- Job: the last length of a roller shaft that turns heavy pipe on keyed discs.
- Datum: its driven end; all positions run from there.
- Coupling: bore 70, over the first 75, key centred at 40.
- Twelve disc hubs, bore 70, keys centred at 122 and then every 200 from 389 to 2,389. The last hub ends at 2,424. All slide on from the far end.
- Keys: DIN 6885, 20 × 12 × 63, all in one line.
- Bearings: bore 70, centred at 270, 1,270 and 2,270. Each has one M12 flat-point screw 35 beyond its centre, in line with the keys. It must turn the bearing's inner ring with the shaft, yet let the shaft grow 3 mm lengthwise.
- Load: 5.1 kN on each of two neighbouring discs between bearings, turning; torque up to 720 N m.
- Slag and dust; discs must come off again.
- 24 a year.

Bending settles the material. Two loaded discs, 500 and 700 mm along a 1,000 mm span, give 5.1 × (0.5 + 0.3) × 0.5 = 2.04 kN m, about 69 MPa where a keyseat weakens the section, reversing every turn. C45 bar carries that with room for the notch.

The bar is sawn to 2,435 mm, 11 mm past the last hub, and ground to 69.95 mm. That is a sliding fit, as twelve hubs and three bearings must pass along it. Each end tapers by 0.8 mm in diameter over 3 mm to lead them on. Oil protects it; a coating would spoil the fit.

Thirteen keyseats, 20 wide and 63.2 long, lie in one line, so they are milled in one clamping. Three shallow slots, 13 × 24 and 4 deep, share that line. A bearing's 12 mm screw stands in each slot: it turns with the shaft, but can slide 6 mm either way, twice the growth.

The model, in CadQuery:

```python
"""End shaft."""

import cadquery as cq

FIT = 0.05  # a sliding fit, taken off the shaft


def spaced(length, count):
    return [(k + 0.5) * length / count for k in range(count)]


BAY = 1000
STATIONS = [k * BAY for k in range(-3, 4)]
SHAFT_D = 70
INSERT_SCREW = 35
FLOAT_SLOT = (13, 24, 4)
DISCS_X = [STATIONS[0] + x for x in spaced(4 * BAY, 12)] + [STATIONS[4] + 100 + 200 * k for k in range(11)]
SHAFT_ENDS, SHAFT_LEAD = (-3175, -1300, 730, 3165), (0.4, 3)
KEY = (20, 12, 63)
KEY_SEAT = 27.5
KEY_SHIFT = 19
COUPLING_KEY = 40
GEAR_L = 66
GEAR_X = -3165


def slots(d, length, heights, x, depth=40):
    """Cutters for slots along the shaft, from x outwards."""
    return (
        cq.Workplane("YZ", origin=(x, 0, 0))
        .pushPoints([(0, z) for z in heights])
        .slot2D(length, d, 90)
        .extrude(depth)
    )


def turned(*profile):
    """A profile of (diameter, z) revolved about z."""
    return (
        cq.Workplane("XZ")
        .polyline([(d / 2, z) for d, z in profile])
        .close()
        .revolve(360, (0, 0, 0), (0, 1, 0))
    )


def key_places():
    """The middle of each key along the bed: gear wheel, couplings and discs."""
    return sorted([GEAR_X + GEAR_L / 2, *(x + side * COUPLING_KEY for x in SHAFT_ENDS[1:3] for side in (-1, 1)), *(x + KEY_SHIFT for x in DISCS_X)])


def keyseats(k):
    """The keys of one shaft length, from its driven end."""
    start, end = SHAFT_ENDS[k:k + 2]
    return [x - start for x in key_places() if start < x < end]


def float_slots(k):
    start, end = SHAFT_ENDS[k:k + 2]
    return [x + INSERT_SCREW - start for x in STATIONS[1:] if start < x < end]


def shaft_profile(k):
    """(diameter, z), with a lead-in at each end."""
    d, length, (ease, lead) = SHAFT_D - FIT, SHAFT_ENDS[k + 1] - SHAFT_ENDS[k], SHAFT_LEAD
    return [(d - 2 * ease, 0), (d, lead), (d, length - lead), (d - 2 * ease, length)]


k = 2

profile = shaft_profile(k)
result = (
    turned((0, 0), *profile, (0, profile[-1][1]))
    .cut(slots(KEY[0], KEY[2] + 0.2, keyseats(k), KEY_SEAT))
    .cut(slots(*FLOAT_SLOT[:2], float_slots(k), SHAFT_D / 2 - FLOAT_SLOT[2]))
)
```
